We need the swinging handle that unlocks a fibre module and then pulls it out with up to 12.5 N. Take its hinge axis as datum.

Two forks, 4.0 to 5.4 mm either side of the middle, have eyes of 0.88 mm. The nose is 13.7 wide, its front 2.0 ahead of the axis, its top 8.95 above. A finger sleeve, 2.3 across and 10.6 long, belongs on the handle's top bar; shut, its centre is 0.95 behind the axis and 10.12 above. On opening, it must spring over a ridge that stands 0.24 into its path.

Between the forks lies a latch paddle 4.2 wide, its face 0.64 below the axis. A 90° swing forwards must push down to 1.4 below, and swinging on must push no further.

A dust plug 11.25 wide passes through the handle, and its 12.4 wide block begins 3.5 ahead of the axis. Neighbouring modules stand at 16.25 pitch. Make 500,000 a year.

Hinge, cam, spring and handle can be one length of wire: 301 spring steel, 0.8 mm, from a wire former with a single bend radius of 1.0 mm. The 0.88 mm eyes leave it 0.08 mm of play.

The bottom bar has a crank with 1.0 mm throw, pointing forwards when shut. Its wire starts 0.24 mm above the paddle, so the first 14° are idle. At 90° its underside is 1.0 + 0.4 = 1.4 mm below the axis, the lowest it gets.

The legs stand just ahead of the nose, 12.1 mm apart inside, which clears the plug's 11.25 mm. Their front is 3.45 mm ahead of the axis, 0.05 mm short of the block. Outside they measure 13.7 mm, flush with the nose.

Above the block they lean back to the top bar, and the whole loop flexes as the sleeve crosses the ridge. The two wire ends meet in the sleeve with a 0.8 mm gap, so the loop needs no weld.

The part in CadQuery (millimetres):

```python
"""Bail. x counts from the middle, y rearward from the nose's front and z up from the nose's underside.
The hinge axis is at BAIL_AXIS, 2.0 behind that front and 0.45 below that underside."""

import cadquery as cq

HEIGHT = 8.5
PLAY = 0.05
NOSE_W = 13.7
WIRE, WIRE_R = 0.8, 1.0
BAIL_X, BAIL_FRONT, KNEE_Z = (NOSE_W - WIRE) / 2, -1.05, 7.8
BAIL_AXIS = (2.0, -WIRE / 2 - PLAY)
THROW, CRANK_X = 1.0, (2.2, 3.5)  # the crank points forward, and turns 14 degrees before it meets the latch
CRANK = (BAIL_AXIS[0] - THROW, BAIL_AXIS[1])
GRIP_D = 2.3
GRIP_AT = (2.95, HEIGHT + GRIP_D / 2 + 0.02)


def bail_corners():
    """The wire's corners, from one end in the grip round to the other."""
    y, z = BAIL_AXIS
    right = [(CRANK_X[0], *CRANK), (CRANK_X[1], y, z), (BAIL_X, y, z), (BAIL_X, BAIL_FRONT, z), (BAIL_X, BAIL_FRONT, KNEE_Z),
             (BAIL_X, *GRIP_AT), (WIRE / 2, *GRIP_AT)]
    return [(-x, y, z) for x, y, z in reversed(right)] + right


corners = bail_corners()
path = cq.Wire.makePolygon([cq.Vector(*p) for p in corners]).fillet(WIRE_R)
bail = cq.Workplane("YZ", origin=corners[0]).circle(WIRE / 2).sweep(path)

result = bail
```
